- Six of these posts hold the roof deck of a small racing drone above its electronics.
- The two plates they join are each 2 mm thick, and their facing surfaces are 27 mm apart.
- An M3 × 8 button screw comes through each plate into the post, on the post's axis.
- Room: a circle of 6.5 mm diameter round that axis.
- Load: up to 6 N along the post in flight, and knocks from any side in a crash.
- The post must not turn while its screws are tightened or undone, often at the trackside.
- Mass matters more than looks.
- 18,000 a year.

6 N is nothing for a metal post; handling and mass decide. A round post would spin with its screw. Hexagon bar, 5 mm across flats, takes a spanner and measures 5.8 mm over its corners, inside the 6.5 mm circle. It leaves 1 mm of wall outside the M3 thread at the flats.

In 6061-T6 a post weighs about 1.2 g. Steel would weigh 3.6 g, or 14 g more over the six.

The screws reach 8 − 2 = 6 mm into the post. Each end is tapped 7.5 mm deep and drilled to 9.5 mm, so the screw never bottoms. The two holes, with their drill points, leave 6.5 mm of solid metal between them.

The bar is sawn to 27 mm, drilled and tapped from both ends, and anodised black. Both ends are alike, so it can't be fitted upside down.

The part in FreeCAD (millimetres):

```python
"""Short standoff."""

import math
import FreeCAD as App
import Part
from FreeCAD import Vector

SHORT_POST = 27
POST_AF, POST_THREAD, POST_DRILL, POST_DRILL_DEPTH = 5, 7.5, 2.5, 9.5


def turned(profile):
    """The round piece with the half section (r, z), in the XZ plane."""
    points = [Vector(r, 0, z) for r, z in profile]
    face = Part.Face(Part.makePolygon(points + points[:1]))
    return face.revolve(Vector(0, 0, 0), Vector(0, 0, 1), 360)


length = SHORT_POST

point = POST_DRILL / 2 / math.tan(math.radians(59))
hole = turned([(0, 0), (1.5, 0), (1.5, POST_THREAD), (POST_DRILL / 2, POST_THREAD), (POST_DRILL / 2, POST_DRILL_DEPTH), (0, POST_DRILL_DEPTH + point)])

corner_radius = POST_AF / 2 / math.cos(math.radians(30))
corners = [Vector(corner_radius * math.cos(math.radians(60 * i)), corner_radius * math.sin(math.radians(60 * i)), 0) for i in range(6)]
post = Part.Face(Part.makePolygon(corners + corners[:1])).extrude(Vector(0, 0, length))
post = post.cut(hole)
post = post.cut(hole.mirror(Vector(0, 0, length / 2), Vector(0, 0, 1)))

result = post
Part.show(result)
```
